This is the shaft of a drone's outrunner motor. It turns at up to 6,000 rpm and is pulled upward by 19 N of propeller thrust. The rotor bell, with the shaft already in it, slides down through two bearings and must come out again for repair.

Heights in mm, upward from the lower bearing's underside:
- Bearings, 5 bore and 5 wide: 0 to 5 and 7.8 to 12.8. Loose spacers fill 5 to 7.8 and 12.8 to 15.6.
- Bell: bore 5.00 from 15.6 to 20. It must sit tight and true on the shaft.
- Propeller hub: lies on the bell at 20. A recess 7 across and 1.6 deep is to be centred on the shaft. The hub is screwed to the bell, which carries the torque.
- Below: a 0.3 shim under the lower bearing, then a well 10 across that ends at -3.

Yearly need: 400, four to a craft.

Thrust pulls the bell up against the shaft, and the shaft up against the lower bearing. So the shaft needs a stop at each end, and the lower one must come off. At the top a head, 6.9 mm across and 1.4 high, lies on the bell. It also centres the hub in its 7 mm recess. At the bottom a 4 mm groove takes a standard retaining clip under the shim. Its neck carries only 19/12.6 = 1.5 MPa.

The journal is 4.99 mm, so it slides through the bearings' inner rings. The bell's seat is 5.02 mm, a press fit of 0.02. The journal passes the bell's bore first and stays unmarked.

Stainless steel 420 is turned with stock, hardened and then ground. A relief 0.7 mm wide under the head gives the wheel room to run out and lets the head seat flat. The shaft ends at -2.4, 0.6 mm above the well's floor.

The part in CadQuery (millimetres):

```python
"""Shaft."""

import cadquery as cq

BEARING_BORE = 5
SHAFT_D = BEARING_BORE - 0.01
BELL_WEB = 15.6
BOSS_TOP = 20
SHAFT_SEAT_D = 5.02
SHAFT_END, SHAFT_TOP, SHAFT_HEAD, RELIEF_D, RELIEF_W = -2.4, 21.4, 6.9, 4.7, 0.7
SHIM_T = 0.3
CLIP_GROOVE_D = 4
CLIP_GROOVE_W = 0.75

SHAFT_R = SHAFT_D / 2
SHAFT_PROFILE = [(0, SHAFT_END), (SHAFT_R - 0.3, SHAFT_END), (SHAFT_R, SHAFT_END + 0.3), (SHAFT_R, -SHIM_T - CLIP_GROOVE_W), (CLIP_GROOVE_D / 2, -SHIM_T - CLIP_GROOVE_W),
                 (CLIP_GROOVE_D / 2, -SHIM_T), (SHAFT_R, -SHIM_T), (SHAFT_R, BELL_WEB), (SHAFT_SEAT_D / 2, BELL_WEB), (SHAFT_SEAT_D / 2, BOSS_TOP - RELIEF_W), (RELIEF_D / 2, BOSS_TOP - RELIEF_W), (RELIEF_D / 2, BOSS_TOP),
                 (SHAFT_HEAD / 2, BOSS_TOP), (SHAFT_HEAD / 2, SHAFT_TOP - 0.3), (SHAFT_HEAD / 2 - 0.3, SHAFT_TOP), (0, SHAFT_TOP)]

# The head takes the thrust from the bell; a DIN 6799 4 clip in the groove passes it to the lower bearing
result = cq.Workplane("XZ").polyline(SHAFT_PROFILE).close().revolve(360, (0, 0, 0), (0, 1, 0))
```
